Keypad and display of a bench gel analyser sit in this front cover, 400 a year (any mould must open straight), whose top rises 6° rearward, flush with other covers at x -64, at y 40 up to x 184 and at y -45 beyond, and whose sides reach x 375, z 95 and a front bowed R2000 from y -253 (mm; x from mid-width, z from the bench, y rearward from where the top is at z 192). It meets M3 points at (-40/60/155,50,160), (-48,-225,155), (178,-220,155) and (371.7,-170/-70,102), a lock of 16 mm at (184,2,175), and a wall top at x 177, z 154 that can help with a 50 N hand. Behind it, the rear cover's lip ends at y 42.5, z 186.6 and needs a rest when leant on. In the top's plane lie a foil 220x238x0.28 at (61,-108), a pane 165x35x1.5 over a 157x27 display at (61,-54), switches at (-25/17/40.5/64,-109/-134.5/-160/-185.5), (147,-109/-134.5/-177), (105,-156/-189), and boards 9.4 below, screwed at (-7/83/129,-174/-122) and (-26.5/148.5,-67.3/-40.8).

Lugs, ribs and ten board bosses all belong to one shell, so I mould the cover in flame-retardant ABS with 3 mm walls. Outer walls have 1° of draft and seam walls 0.6°, so it leaves a straight-opening mould; the side holes are drilled later. The top's normal leans 6° to the pull. The board bosses are therefore cored 1.5 mm wide along the pull, then drilled 2.3 mm square to the panel.

The seats are stepped, 0.28 mm for the foil and 1.5 mm more for the pane, so the foil lies flush over both. Round each 10 mm switch hole the face drops another 0.3 mm across 22 mm, which leaves the foil free to bend. Three ribs end 0.3 mm above the wall at x 177 and carry load only when a hand bows the cover. They are 1.8 mm thick, 60% of the wall, to limit sink marks. A cut in the seam wall clears the lock.

The part in CadQuery (millimetres):

```python
"""Front cover."""

from math import cos, radians, sin, sqrt, tan
import cadquery as cq

HALF = 375
FRONT = -253
SKIRT = 95
BOW, CORNER, BEVEL, BEVEL_DROP = 2000, 10, 14, 6
TOP_Z, SLOPE = 192, 6
SEAM = 40
SPLIT_X, SLOT_X, SLOT_Y, GAP = -64, 184, -45, 0.3
WALL, DRAFT, SEAM_DRAFT, PILOT = 3, 1, 0.6, 2.3
HOOD_REST, RIB_Y = 186.3, (-180, -125, -75)
TOP = cq.Plane((0, 0, TOP_Z), (1, 0, 0), (0, -sin(radians(SLOPE)), cos(radians(SLOPE))))
T = 1.5
LEDGE = 160
LUG_Y = 50
PARTITION_X = 176
PARTITION_TOP = 154
FRONT_LUGS = [(x, LUG_Y) for x in (-40, 60, 155)]
SKIRT_SCREWS = [(y, SKIRT + 7) for y in (-170, -70)]
FRONT_POSTS = [(-48, -225), (178, -220)]
SPACER_L = 60
PAD_AT = (61, -108)
PAD_SIZE = (220, 238)
FOIL = 0.28
LCD_AT = (61, -54)
LCD_SIZE = (157, 27)
PANE = 1.5
KEY_ROWS = [-109 - 25.5 * k for k in range(4)]
DIGIT_KEYS = [(17 + 23.5 * k, y) for y in KEY_ROWS for k in range(3)]
SIDE_KEYS = [(-25, y) for y in KEY_ROWS] + [(147, y) for y in KEY_ROWS[:2]]
UP_KEY, DOWN_KEY, ENTER_KEY = (105, -156), (105, -189), (147, -177)
KEYS = [*DIGIT_KEYS, *SIDE_KEYS, UP_KEY, DOWN_KEY, ENTER_KEY]
PANEL_DEPTH = 9.4
KEY_BOARD_AT = (61, -146)
KEY_BOARD_HOLES = [(x, y) for x in (-68, 22, 68) for y in (-28, 24)]
LCD_HOLES = [(x, y) for x in (-87.5, 87.5) for y in (-13.25, 13.25)]
PANEL_SCREWS = [(c[0] + x, c[1] + y) for c, spots in ((KEY_BOARD_AT, KEY_BOARD_HOLES), (LCD_AT, LCD_HOLES)) for x, y in spots]


def top_z(y):
    return TOP_Z + y * tan(radians(SLOPE))


def lean(height, angle=DRAFT):
    return abs(height) * tan(radians(angle))


def block(x0, x1, y0, y1, z0, z1, taper=0, plane="XY"):
    """A block that narrows by taper on its way from z0 to z1."""
    less = lean(z1 - z0, taper)
    return (
        cq.Workplane(plane)
        .workplane(offset=z0)
        .center((x0 + x1) / 2, (y0 + y1) / 2)
        .rect(x1 - x0, y1 - y0)
        .workplane(offset=z1 - z0)
        .rect(x1 - x0 - 2 * less, y1 - y0 - 2 * less)
        .loft(ruled=True)
    )


def pad(at, size, z0, z1, **how):
    return block(at[0] - size[0] / 2, at[0] + size[0] / 2, at[1] - size[1] / 2, at[1] + size[1] / 2, z0, z1, **how)


def posts(spots, d, z0, z1, taper=0, plane="XY"):
    """Round posts that narrow by taper on their way from z0 to z1."""
    height = abs(z1 - z0)
    start, way = cq.Vector(0, 0, 0), cq.Vector(0, 0, 1 if z1 > z0 else -1)
    if taper:
        post = cq.Solid.makeCone(d / 2, d / 2 - lean(height, taper), height, start, way)
    else:
        post = cq.Solid.makeCylinder(d / 2, height, start, way)
    return (
        cq.Workplane(plane)
        .workplane(offset=z0)
        .pushPoints(spots)
        .eachpoint(lambda loc: post.moved(loc), True)
    )


def hull(inset=0):
    """The shape that the front covers share: bowed front, sloping top, bevelled edge."""
    half, bow, back = HALF - inset, BOW - inset, 60
    # centre of the corner's arc, and the point where it meets the bow
    corner_x = HALF - CORNER
    drop = sqrt((BOW - CORNER) ** 2 - corner_x**2)
    corner_y = FRONT + BOW - drop
    meet_x = corner_x * bow / (BOW - CORNER)
    meet_y = FRONT + BOW - drop * bow / (BOW - CORNER)
    body = (
        cq.Workplane("XY", origin=(0, 0, SKIRT))
        .moveTo(-half, back)
        .lineTo(-half, corner_y)
        .tangentArcPoint((-meet_x, meet_y), relative=False)
        .threePointArc((0, FRONT + inset), (meet_x, meet_y))
        .tangentArcPoint((half, corner_y), relative=False)
        .lineTo(half, back)
        .close()
        .extrude(120, taper=DRAFT)
    )
    body = body.cut(cq.Workplane(TOP).workplane(offset=-inset).rect(2000, 2000).extrude(200))

    middle, rim = TOP.toWorldCoords((0, FRONT + BOW, -inset)), BOW - BEVEL - inset / 5
    outward = TOP.xDir * cos(radians(-105)) + TOP.yDir * sin(radians(-105))
    bevel = (
        cq.Workplane(cq.Plane(middle, outward, outward.cross(TOP.zDir)))
        .polyline([(rim - BEVEL, BEVEL_DROP), (rim + 2 * BEVEL, -2 * BEVEL_DROP), (rim + 2 * BEVEL, BEVEL_DROP)])
        .close()
        .revolve(30, (0, 0, 0), (0, 1, 0))
    )
    body = body.cut(bevel)
    if not inset:
        body = body.edges().filter(lambda e: e.BoundingBox().zmin > SKIRT + 1 and e.Center().y < SEAM).fillet(2)
    return body


def bay(inset=0):
    """One cover's share of the hull."""
    left, right, front = SPLIT_X + GAP + inset, 380 - inset, -280 + inset
    slot_x, slot_y, seam = SLOT_X - inset, SLOT_Y - inset, SEAM - inset
    return (
        cq.Workplane("XY", origin=(0, 0, SKIRT))
        .polyline([(left, front), (right, front), (right, slot_y), (slot_x, slot_y), (slot_x, seam), (left, seam)])
        .close()
        .extrude(120, taper=SEAM_DRAFT)
    )


def cover(lugs):
    """A shell with its skirt outside, short walls at the seams and lugs at the back."""
    inner = hull(WALL)
    below = cq.Workplane("XY").box(1000, 1000, LEDGE, centered=(True, True, False))
    room = inner.intersect(bay(WALL)).union(inner.intersect(below))
    body = hull().intersect(bay()).cut(room)
    for x, y in lugs:
        body = body.union(block(x - 10, x + 10, SEAM - 2, y + 7, LEDGE, LEDGE + WALL))
        # gusset, on which the rear cover's lip bears when leant on
        body = body.union(block(x + 7, x + 9.2, SEAM - 2, SEAM + 7, LEDGE + WALL, HOOD_REST, SEAM_DRAFT))
    return body.cut(posts(lugs, 3.6, LEDGE, LEDGE + WALL))


def keypad_seat():
    """Seat of the keypad's foil, with rounded corners."""
    width, height, z0, z1, r = PAD_SIZE[0] + 1, PAD_SIZE[1] + 1, 1, -FOIL, 3
    less = lean(z1 - z0, 8)
    outer = cq.Sketch().rect(width, height).vertices().fillet(r)
    floor = cq.Sketch().rect(width - 2 * less, height - 2 * less).vertices().fillet(r - less)
    return (
        cq.Workplane(TOP)
        .workplane(offset=z0)
        .center(*PAD_AT)
        .placeSketch(outer, floor.moved(cq.Location(cq.Vector(0, 0, z1 - z0))))
        .loft(ruled=True)
    )


body = cover(FRONT_LUGS)
body = body.cut(block(SLOT_X - 10, SLOT_X + 10, SLOT_Y + 7, 16, LEDGE - 1, 184, 3))  # clears the holder lock
for y in RIB_Y:  # they bear on the partition when a hand leans on the cover
    body = body.union(pad((PARTITION_X + T / 2, y), (18, 1.8), top_z(y) - 2, PARTITION_TOP + GAP, taper=SEAM_DRAFT))
for spot in FRONT_POSTS:  # for the inserts by which the front edge is screwed to the soffit
    body = body.union(posts([spot], 7.5, top_z(spot[1]) - 2, SKIRT + SPACER_L, SEAM_DRAFT))
    body = body.cut(posts([spot], 4, SKIRT + SPACER_L, top_z(spot[1]) - WALL, SEAM_DRAFT))

# Seats of keypad and window, the display's opening, and a hole for each switch.
body = (
    body.cut(keypad_seat())
    .cut(pad(LCD_AT, (LCD_SIZE[0] + 9, LCD_SIZE[1] + 9), 0, -FOIL - PANE, taper=8, plane=TOP))
    .cut(pad(LCD_AT, (LCD_SIZE[0] + 1, LCD_SIZE[1] + 1), 0, -WALL, taper=8, plane=TOP))
    .cut(posts(KEYS, 10, 0, -WALL, 8, plane=TOP))
    .cut(posts(KEYS, 22, 0, -FOIL - 0.3, 8, plane=TOP))  # the foil lies free round each key
)

body = body.union(posts(PANEL_SCREWS, 8, -WALL, -PANEL_DEPTH, SLOPE + DRAFT, plane=TOP))
# cored along the pull, then drilled square to the panel
cores = [TOP.toWorldCoords((x, y, -6.7)).toTuple() for x, y in PANEL_SCREWS]
body = body.cut(posts(cores, 1.5, -3.6, 3.6))

# Holes that are drilled afterwards, in a jig.
body = body.cut(posts(PANEL_SCREWS, PILOT, -PANEL_DEPTH, 0.6 - WALL, plane=TOP))
body = body.cut(posts(SKIRT_SCREWS, 3.4, HALF, HALF - 4, plane="YZ"))

result = body
```
